A cable sleeve climbs the rear edge of a robot's lower arm. Near the elbow it needs a support that carries a bought sleeve clamp.

Positions are in mm from the first boss, x along the arm and y toward its front edge.

- The arm has two flat bosses, 16 across, with M5 threads at (0, 0) and (64, 9).
- The clamp's foot measures 28 along x by 22 and is centred on (34, −7), on the side away from the arm. Its two M5 threads are 15 apart along x, and its screws come from the arm's side.
- The sleeve's centre lies 29 above the clamp's foot.
- The moving sleeve may pull with 200 N in any direction.
- Yearly need: 400.

Bosses and clamp lie in parallel planes, so a flat plate will do, without a bend. S235 is laser-cut with all four 5.5 mm holes and zinc plated.

The pull acts 31.5 mm from the plate's middle and gives 6.3 N m. At a clamp hole, a plate 5 mm thick and about 33 mm wide has 114 mm³ left, so the stress stays near 55 MPa even if one section takes it all.

The outline follows the holes. It is 85 mm long, with about 10 mm beyond each boss screw. Its rear edge drops below the line of the bosses to back the clamp's foot, then slants away at the elbow end, where nothing needs support. The corners have a 5 mm radius, which is kind to the sleeve and to hands.

The clamp is screwed on first, because its screw heads end up behind the plate.

CAD program (build123d, mm):

```python
"""Elbow bracket. The origin is on the arm's shoulder axis, so the first boss is at (723, -86). The face z = 5 lies on the bosses; the clamp sits on z = 0."""

from build123d import *

UP, DOWN, FRONT, BACK, FAR, NEAR = [Vector(v) for v in ((0, 0, 1), (0, 0, -1), (1, 0, 0), (-1, 0, 0), (0, 1, 0), (0, -1, 0))]
CLEAR = {3: 3.4, 4: 4.5, 5: 5.5, 6: 6.6, 8: 9, 10: 11, 12: 13.5, 16: 18}


def outline(corners, radius=0):
    """A polygon with round corners; a third number gives a corner a radius of its own."""
    with BuildSketch() as sketch:
        Polygon(*[c[:2] for c in corners], align=None)
        for c in corners:
            if r := (c[2] if len(c) > 2 else radius):
                fillet(sketch.vertices().sort_by_distance((*c[:2], 0))[0], r)
    return sketch.face()


def disc(d, x=0, y=0):
    return Face(Wire.make_circle(d / 2, Plane((x, y, 0))))


def cutters(cuts):
    return [tool for cut in cuts for tool in cut.cutters()]


CLAMP_SCREWS = 15
BRACKET_T = 5
HIGH_BRACKET = [(712, -73), (797, -66), (797, -90), (774, -104), (712, -101)]
HIGH_SCREWS = [(723, -86), (787, -77)]
HIGH_CLAMP = (757, -93)


def clamp_holes(at):
    return [(at[0] + s * CLAMP_SCREWS / 2, at[1]) for s in (-1, 1)]


def pierced(face, *holes):
    """A flat outline less (diameter, places) or other outlines."""
    with BuildSketch() as sketch:
        add(face)
        for hole in holes:
            add(hole if isinstance(hole, Face) else [disc(hole[0], *p) for p in hole[1]], mode=Mode.SUBTRACT)
    return sketch.face()


face = pierced(outline(HIGH_BRACKET, 5), (CLEAR[5], HIGH_SCREWS + clamp_holes(HIGH_CLAMP)))
thickness = BRACKET_T
cuts = ()

with BuildPart() as piece:
    extrude(face, thickness, dir=UP)
    if cuts:
        add(cutters(cuts), mode=Mode.SUBTRACT)

result = piece.part
```
